A servo motor's front bearing needs a retainer that also shields it from coarse dirt. Positions are from the mounting face, z = 0, positive into the motor.

- Bearing: outer ring 35 mm across, with a flat face from 29.2 to 33.8 mm, at z = −1.2. The inner ring, 21.4 mm across, turns with its face at the same height and must not be touched.
- Shaft: 15 mm, turning at up to 4500 rpm.
- Bracket: a 48 mm recess with its floor at z = 0.3, and three M2 threads on a 42 mm circle, 120° apart. Screw washers are 3.9 mm across.
- The clamping force must reach the outer ring and not the bracket.
- Load: 148 N, pushing the bearing forward.
- Nothing, screw heads of 1.8 mm included, may stand beyond z = −3.
- 12,000 a year.

The job is a shallow stepped ring, so it is blanked and pressed from 0.8 mm DC01 and blackened.

The rim's back lies at z = 0, 0.3 mm off the recess floor. The first step rises 1.2 mm to a flat that meets the bearing's outer ring from a radius of 15.5 mm outward. Tightening the screws therefore loads the ring. Each screw carries about 49 N of the thrust.

A second step of 0.4 mm lifts the middle clear of the turning inner ring. The 20 mm bore leaves 2.5 mm round the shaft.

The first step starts at a radius of 18.9 mm, just inside the screws' washers, which reach in to 19.05 mm. The crown ends at z = −2.4 and the screw heads at −2.6, both inside the limit.

The part in CadQuery (millimetres):

```python
"""Front cover."""

from math import acos, cos, sin
import cadquery as cq

CLEARANCE = {2: 2.4, 3: 3.4, 4: 4.5}
FRONT_BEARING_Z = -1.2
CAP_D, CAP_T, CAP_BORE, CAP_BEND = 47, 0.8, 20, 0.6
CAP_STEPS = [(18.9, -FRONT_BEARING_Z), (15.5, 0.4)]  # radius at the foot, height
CAP_SCREW_R = 21
CAP_SCREW_ANGLE = 90


def cap_face(side):
    """Points of one face of the front cover from rim to bore: side is 0 behind, 1 in front."""
    middle = CAP_BEND + CAP_T / 2
    foot = middle + CAP_T * (0.5 - side)
    z = -CAP_T * side
    points = [(CAP_D / 2, z)]
    for start, height in CAP_STEPS:
        turn = acos(1 - height / (2 * middle))
        knee = (start - foot * sin(turn), z - foot * (1 - cos(turn)))
        end = start - 2 * middle * sin(turn)
        points += [(start, z), knee, (end, z - height)]
        z -= height
    return points + [(CAP_BORE / 2, z)]


def trace(profile, points):
    """Draw a face through its points: a flat, then the two tangent bends of each step."""
    for i, point in enumerate(points[1:]):
        if i % 3 == 0:
            profile = profile.lineTo(*point)
        else:
            profile = profile.tangentArcPoint(point, relative=False)
    return profile


back, front = cap_face(0), cap_face(1)
profile = trace(cq.Workplane("XZ").moveTo(*back[0]), back)
profile = trace(profile.lineTo(*front[-1]), front[::-1])
part = profile.close().revolve(360, (0, 0), (0, 1))

screws = (
    cq.Workplane("XY")
    .polarArray(CAP_SCREW_R, CAP_SCREW_ANGLE, 360, 3)
    .circle(CLEARANCE[2] / 2)
    .extrude(-CAP_T)
)

result = part.cut(screws)
```
